The load deck of a transport robot is a 6 mm aluminium plate, 600 x 985 mm with 50 mm corner radii, and its free edge needs stiffening and closing all round. From the middle of the plate's underside, the long ribs below it are 20 high and end 486 mm out, towards the two short edges. Two frame members cross under the deck 160 mm either side of the middle. The ribs rest on them, and the members' ends are relieved by 2.5 mm under the deck's edge. A pallet foot may come down near the edge with 1.5 kN. Hands and passing crates touch this edge every day. 300 a year.

A bare 6 mm edge is limp: a strip of it 50 wide has a second moment of 900 mm⁴. A 20 x 5 flat bar on edge, welded under it, raises that to about 16,900, nearly nineteen times as much.

I bend one length of 6061 bar, about 3.07 m, to follow the plate. Corners of 50 outside leave 45 inside, nine times the thickness, and the bar bends the easy way. Four separate strips would need mitred or open corners just where crates knock.

At 20 high the bar ends level with the ribs, and the relief in the frame members keeps it from taking the deck's weight. The two ends meet in the middle of a long side, on a straight run and away from the bends. A 0.4 mm gap there is the root of the butt weld.

CAD program (FreeCAD, mm):

```python
"""Deck rim. A flat bar bent all round. Its ends are butt-welded between the cross members on the right, where it carries least; RIM_GAP is that weld's root.

z = 0 is the rim's lower edge; the plate's underside lies on its top, at z = 20.
"""

import FreeCAD as App
import Part
from FreeCAD import Vector

LENGTH = 985
WIDTH = 600
DECK_R = 50
RIB, RIM_WALL, RIM_GAP = 20, 5, 0.4  # ribs and rim under the deck plate


def rounded_block(width, length, radius):
    block = Part.makeBox(width, length, RIB, Vector(-width / 2, -length / 2, 0))
    corners = [e for e in block.Edges if e.BoundBox.ZLength > RIB / 2]
    return block.makeFillet(radius, corners)


outer = rounded_block(WIDTH, LENGTH, DECK_R)
inner = rounded_block(WIDTH - 2 * RIM_WALL, LENGTH - 2 * RIM_WALL, DECK_R - RIM_WALL)
gap = Part.makeBox(4 * RIM_WALL, RIM_GAP, RIB, Vector(WIDTH / 2 - 2 * RIM_WALL, -RIM_GAP / 2, 0))
rim = outer.cut(inner).cut(gap)

result = rim
Part.show(result)
```
